A gauge's spindle must slide without turning, because the scale it carries would tilt. This part gives the spindle's cross pin a track. Axes: y along the spindle, x to the side, z to the front, from the spindle's axis at the head's centre.

The pin is 2 mm steel and sticks out along x to 14 mm. Its centre travels from y -6 to 6.5, and 0.5 mm lower when the head is off its frame. Rotation may not exceed 0.25 degrees.

The head offers two M2 threads at (24.1, ±4.25), in lugs whose rear faces lie at z -3.2. Keep between the pin's boss, which reaches x 9, and an arm that starts at x 14.5. The arm's back is at z -1. The round wall has a radius of 27.1 mm, and a cover closes the back at z -7.4.

There is no steady side load and no oil. Annual quantity 10,000.

Acetal slides on steel without oil, so the piece is moulded in it. A moulded slot would not hold the fit, so the slot is milled afterwards to 2.04 mm. The pin then has 0.04 mm of play at 11.75 mm from the axis, which is 0.2 degrees.

The slot is 18 mm long. The pin keeps at least 1.4 mm from either end, so the track never acts as a stop.

The rail is 2.5 mm thick, from x 10.5 to 13, between the boss and the arm. A 2 mm flange behind it runs out under the arm to the two lugs, with 2.2 mm holes for M2 screws. Flange and screw heads stay in front of the back cover.

One degree of draft lets the piece leave the mould.

CAD program (FreeCAD, mm):

```python
"""Guide."""

from math import cos, radians, sin, tan

import FreeCAD as App
import Part
from FreeCAD import Vector

body_in = 27.1
screw_r = 24.5
guide_angles = (-10, 10)
guide_x, guide_h, guide_t, guide_slot = (10.5, 13), 3.2, 2, (18, 2.04)  # the slot is milled


def polar(r, angle):
    return (r * cos(radians(angle)), r * sin(radians(angle)))


def rounded_wire(corners, z, inset=0):
    """Closed wire through counterclockwise (x, y, radius) corners, moved inwards by inset."""
    points = [Vector(x, y, z) for x, y, _ in corners]
    normals = []
    for i, p in enumerate(points):
        d = points[(i + 1) % len(points)] - p
        normals.append(Vector(d.y, -d.x, 0).normalize())
    arcs = []
    for i, p in enumerate(points):
        r = corners[i][2]
        n1, n2 = normals[i - 1], normals[i]
        centre = p - (n1 + n2) * (r / (1 + n1.dot(n2)))
        middle = (n1 + n2).normalize()
        arcs.append([centre + n * (r - inset) for n in (n1, middle, n2)])
    edges = []
    for i, arc in enumerate(arcs):
        edges.append(Part.Arc(*arc).toShape())
        edges.append(Part.LineSegment(arc[2], arcs[(i + 1) % len(arcs)][0]).toShape())
    return Part.Wire(edges)


def tapered(corners, z, height, taper):
    """Solid from z to z + height that narrows by taper degrees."""
    inset = abs(height) * tan(radians(taper))
    return Part.makeLoft(
        [rounded_wire(corners, z), rounded_wire(corners, z + height, inset)], True, True
    )


def make_slot(length, width, depth):
    r = width / 2
    y = length / 2 - r
    a, b = Vector(0, -y, -r), Vector(0, y, -r)
    c, d = Vector(0, y, r), Vector(0, -y, r)
    wire = Part.Wire([
        Part.LineSegment(a, b).toShape(),
        Part.Arc(b, Vector(0, y + r, 0), c).toShape(),
        Part.LineSegment(c, d).toShape(),
        Part.Arc(d, Vector(0, -y - r, 0), a).toShape(),
    ])
    return Part.Face(wire).extrude(Vector(depth, 0, 0))


def make_guide():
    (x0, x1), half = guide_x, guide_slot[0] / 2 + 2
    flange = [
        (x0, -half, 0.6),
        (x1 + 1, -half, 1),
        (body_in - 0.8, -6.5, 2),
        (body_in - 0.8, 6.5, 2),
        (x1 + 1, half, 1),
        (x0, half, 0.6),
    ]
    block = [(x0, -half, 0.6), (x1, -half, 0.6), (x1, half, 0.6), (x0, half, 0.6)]
    guide = tapered(flange, -guide_h, -guide_t, 1)
    guide = guide.fuse(tapered(block, -guide_h, 2 * guide_h, 1))
    guide = guide.cut(make_slot(*guide_slot, x1))
    screws = [
        Part.makeCylinder(
            1.1, guide_t + 2, Vector(*polar(screw_r, a), -guide_h - guide_t - 1)
        )
        for a in guide_angles
    ]
    return guide.cut(Part.makeCompound(screws)).removeSplitter()


result = make_guide()
Part.show(result)
```
